Each boot of a toy robot has a ratchet on its wheel axle; your part lets it turn clockwise only. Take the axle as datum, seen from the front. The acetal ratchet has 12 teeth, 4.8 mm radius at the crests and 3.8 mm at the roots, and is 4 mm wide. Bores of 2.25 mm for a pivot lie at (−6, 12.4), in two tubes whose faces are 5.6 mm apart, centred on the ratchet. A fixed peg, 2.4 mm across, stands at (0, 13.2) to limit the lift.

The boot tips up to 15° either way as the toy steps, and the part must drop into the teeth every time. When it holds, a tooth pushes with up to 15 N. There is no grease and there may be dust. Two per toy make 400,000 a year.

A spring would add drag and a fiddly piece to fit, so the pawl falls by its own weight. Its finger lies well to one side of the pivot, which keeps it falling inward when the boot tips 15°.

The tip rests in a tooth at (1.8, 3.6), 11.7 mm from the pivot. A tooth that pushes back there presses mostly along the finger and turns it further in, so a harder push holds better. The finger is 3 mm thick, inside the ratchet's 4 mm, and about 2.7 mm wide at its narrowest, above the tip. The push passes 3.3 mm beside that section, so 15 N makes 50 N mm and about 15 MPa in all, which nylon takes easily.

Passing a crest lifts it about 4°. Its top edge meets the peg at 14.5°, so it can't flip over.

I mould it in nylon 6, which runs dry on acetal. The 2 mm trunnions are part of it, 3 mm long each side, and a 5 mm hub keeps it centred between the tubes.

The model, in CadQuery:

```python
"""Pawl, drawn about its pivot, so the axle lies at (6, -12.4). Seen from the front, X runs to the right, Y up and Z toward the viewer."""

import cadquery as cq

PAWL_AT = (-6, 12.4)
RATCHET_W = 4
PAWL_W = RATCHET_W + 1
PAWL_TIP = (1.8, 3.62)  # from the axle, as it lies in a tooth
TRUNNION_D = 2


def make_pawl():
    """Lies on the ratchet by its weight."""
    x, y = PAWL_TIP[0] - PAWL_AT[0], PAWL_TIP[1] - PAWL_AT[1]
    boss = cq.Workplane("XY").circle(1.9).extrude(PAWL_W / 2 - 1, both=True)
    arm = (
        cq.Workplane("XY")
        .polyline([(-1, -1.3), (x - 1.6, y + 3), (x - 0.25, y + 0.1), (x + 0.05, y), (x + 1.7, y + 2.9), (x + 0.3, y + 5), (0.8, 1.6)])
        .close()
        .extrude(PAWL_W / 2 - 1, both=True)
    )
    hub = cq.Workplane("XY").circle(1.7).extrude(PAWL_W / 2, both=True)
    trunnions = (
        cq.Workplane("XY")
        .circle(TRUNNION_D / 2)
        .extrude(PAWL_W / 2 + 3, both=True)
    )
    return boss.union(arm).union(hub).union(trunnions).faces("<Z or >Z").edges().chamfer(0.3)


result = make_pawl()
```
